Background: a gearbox takes a standard IEC 80 B5 motor through this adapter. Positions are measured along the input shaft from the middle of the worm's thread.

- Motor face at 102 mm: flange 200 mm across, spigot 130 mm by 3.5 mm high, four M10 bolts at 45° on a 165 mm circle.
- Gearbox cover: flat seat at 80.5 mm and an 80 mm nose ending at 95 mm. On the seat stand the heads of the cover's own four M6 screws, 40 mm apart upward and 82 mm across; they are 10 mm wide and reach to 86.5 mm.
- Four M6 bolts come from behind the cover, 44 mm apart upward and 111 mm across, and reach 11.5 mm past the seat.
- A 40 mm rotating shaft end passes through to 102 mm.
- The motor weighs 10 kg, with its balance point 120 mm beyond the face; its torque reaches about 5 Nm.
- Indoor dust and splashes; 20,000 a year.

Motor and worm must share one axis, so the part is built round two turned bores: a 130 F7 recess, 4 mm deep for the 3.5 mm spigot, and an 80 mm bore over the gearbox's nose. A 41 mm eye clears the shaft end by 0.5 mm all round.

A solid disc would be heavy and would cast badly. Die-cast A380 allows a plate about 5 mm thick, with an 11.5 mm deep rim and eight ribs on the back. Bosses carry the four 11.5 mm motor holes through the full depth.

Four more bosses reach back to the seat at 80.5 mm. Their M6 threads are blind and 13 mm deep, enough for the 11.5 mm of bolt, and they stop short of the recess. The motor's weight acts 141.5 mm from that seat: 98 N x 0.1415 m = 14 Nm, or about 160 N on each of the two bolts on the loaded side.

The part in build123d (millimetres):

```python
"""Motor flange. Z runs along the input shaft from the middle of the worm's thread, toward the motor; X points up."""

from functools import cache
from math import cos, radians, sin, tan
from build123d import *

DRAFT, CORE_DRAFT, STOCK, WALL, CHAMFER = 1.5, 3, 0.5, 4.5, 0.5
PORT_D = 13.16
TAP_DRILL = {5: 4.2, 6: 5, 8: 6.8, PORT_D: 11.8}
RIB_WIDTH = 3.5
MOTOR_FACE, MOTOR_R, MOTOR_THICK, MOTOR_RECESS_R, MOTOR_RECESS = 102, 100, 11.5, 130.06 / 2, 4
MOTOR_BOLT_R, MOTOR_BOLT_D, MOTOR_EYE_R, MOTOR_HUB, MOTOR_HUB_FLOOR = 82.5, 11.5, 20.5, 87.5, 95.5
PLATE_FACE = 80.5
NOSE_R = 40
FLANGE_SCREWS = (44, 111)
FLANGE_THREAD = 13
FLANGE_DRILL = 14.6
CUT = Mode.SUBTRACT
ON_BASE = (Align.CENTER, Align.CENTER, Align.MIN)


def polar(r, angle):
    return r * cos(radians(angle)), r * sin(radians(angle))


def bolt_circle(r, count, start=0.0):
    return [polar(r, start + 360 * k / count) for k in range(count)]


def bolt_grid(dx, dy):
    return [(i * dx / 2, j * dy / 2) for i, j in ((1, 1), (-1, 1), (-1, -1), (1, -1))]


MOTOR_HOLES = bolt_circle(MOTOR_BOLT_R, 4, 45)
FLANGE_HOLES = bolt_grid(*FLANGE_SCREWS)


def lean(depth, angle=DRAFT):
    """How far a drafted wall leans over its depth."""
    return depth * tan(radians(angle))


def outline(corners, plane=Plane.XY):
    """A closed sketch through corners (u, v) or (u, v, fillet radius)."""
    with BuildSketch(plane) as sketch:
        Polygon(*[c[:2] for c in corners], align=None)
        for u, v, radius in (c for c in corners if len(c) == 3):
            fillet(sketch.vertices().sort_by_distance((u, v, 0))[0], radius)
    return sketch.sketch


def turned(corners, frame=Plane.XY, mode=Mode.ADD):
    """Revolves corners (r, z) about the frame's Z axis."""
    section = Plane(frame.origin, x_dir=-frame.x_dir, z_dir=frame.y_dir)
    return revolve(outline(corners, section), Axis(frame.origin, frame.z_dir), mode=mode)


def tapered(builder, amount, angle, mode=Mode.ADD):
    """Extrudes a sketch with drafted walls: a positive angle narrows it, a negative one widens it."""
    solids = []
    for face in builder.sketch.faces():
        start = Plane(face.center(), z_dir=builder.workplanes[0].z_dir * amount)
        prism = Solid.extrude(face, start.z_dir * abs(amount))
        solids.append(prism.draft(prism.faces().filter_by(start, reverse=True), start, angle))
    return add(solids, mode=mode)


def lead_in(r, z, way, frame=Plane.XY, size=CHAMFER):
    """Chamfers the mouth of a bore that opens toward +Z (way 1) or -Z (way -1)."""
    turned([(0, z), (r + size, z), (r, z - way * size), (0, z - way * size)], frame, CUT)


def drilled(face, places, d, depth):
    """Blind holes into a face, ending in the drill's point."""
    with BuildPart() as hole:
        turned([(0, 0), (d / 2, 0), (d / 2, -depth), (0, -depth - lean(d / 2, 31))])
    with Locations(face), Locations(*places):
        add(hole.part, mode=CUT)


def tapped(face, places, thread, thread_depth, drill_depth):
    drilled(face, places, TAP_DRILL[thread], drill_depth)
    with Locations(face.offset(-thread_depth)), Locations(*places):
        Cylinder(thread / 2, thread_depth, align=ON_BASE, mode=CUT)


@cache
def motor_flange_casting():
    face, back, foot = MOTOR_FACE + STOCK, MOTOR_FACE - MOTOR_THICK, PLATE_FACE - STOCK
    floor = MOTOR_FACE - MOTOR_RECESS + STOCK
    with BuildPart() as casting:
        turned([(MOTOR_EYE_R - 0.7, floor), (MOTOR_RECESS_R - 0.8, floor), (MOTOR_RECESS_R - 0.4, face), (MOTOR_R, face),
                (MOTOR_R - lean(MOTOR_THICK), back), (MOTOR_R - WALL, back), (MOTOR_R - WALL - 0.5, face - 6, 1.5),
                (MOTOR_RECESS_R + 6, face - 6, 1.5), (MOTOR_RECESS_R + 3, floor - 5.5), (NOSE_R + 5, floor - 5.5, 1.5),
                (NOSE_R + WALL, MOTOR_HUB), (NOSE_R - 0.3, MOTOR_HUB), (NOSE_R - 0.8, MOTOR_HUB_FLOOR - STOCK),
                (MOTOR_EYE_R - 0.3, MOTOR_HUB_FLOOR - STOCK)])
        # Ribs and bosses on the back
        with BuildSketch(Plane.XY.offset(back + 0.5)) as ribs, PolarLocations((MOTOR_R + NOSE_R) / 2, 8):
            Rectangle(MOTOR_R - NOSE_R - 5, RIB_WIDTH)
        tapered(ribs, 6, -CORE_DRAFT)
        for places, radius, start in ((MOTOR_HOLES, 11, back), (FLANGE_HOLES, 6.5, foot)):
            with BuildSketch(Plane.XY.offset(start)) as bosses, Locations(*places):
                Circle(radius)
            tapered(bosses, floor - 1 - start, -CORE_DRAFT)
        for places, radius, start, depth in ((MOTOR_HOLES, 5.4, back, face - back), (FLANGE_HOLES, 2.3, foot, FLANGE_THREAD)):
            with BuildSketch(Plane.XY.offset(start)) as leads, Locations(*places):
                Circle(radius)
            tapered(leads, depth, CORE_DRAFT, CUT)
    return casting.part


floor = MOTOR_FACE - MOTOR_RECESS
with BuildPart() as flange:
    add(motor_flange_casting())
    turned([(NOSE_R, PLATE_FACE), (MOTOR_R + 1, PLATE_FACE), (MOTOR_R + 1, MOTOR_FACE), (MOTOR_RECESS_R, MOTOR_FACE),
            (MOTOR_RECESS_R, floor), (MOTOR_EYE_R, floor), (MOTOR_EYE_R, MOTOR_HUB_FLOOR), (NOSE_R, MOTOR_HUB_FLOOR)], mode=Mode.INTERSECT)
    lead_in(NOSE_R, MOTOR_HUB, -1)
    lead_in(MOTOR_RECESS_R, MOTOR_FACE, 1)
    with Locations(Plane.XY.offset(MOTOR_FACE)), Locations(*MOTOR_HOLES):
        Hole(MOTOR_BOLT_D / 2)
    tapped(Plane((0, 0, PLATE_FACE), x_dir=(1, 0, 0), z_dir=(0, 0, -1)), FLANGE_HOLES, 6, FLANGE_THREAD, FLANGE_DRILL)

result = flange.part
```
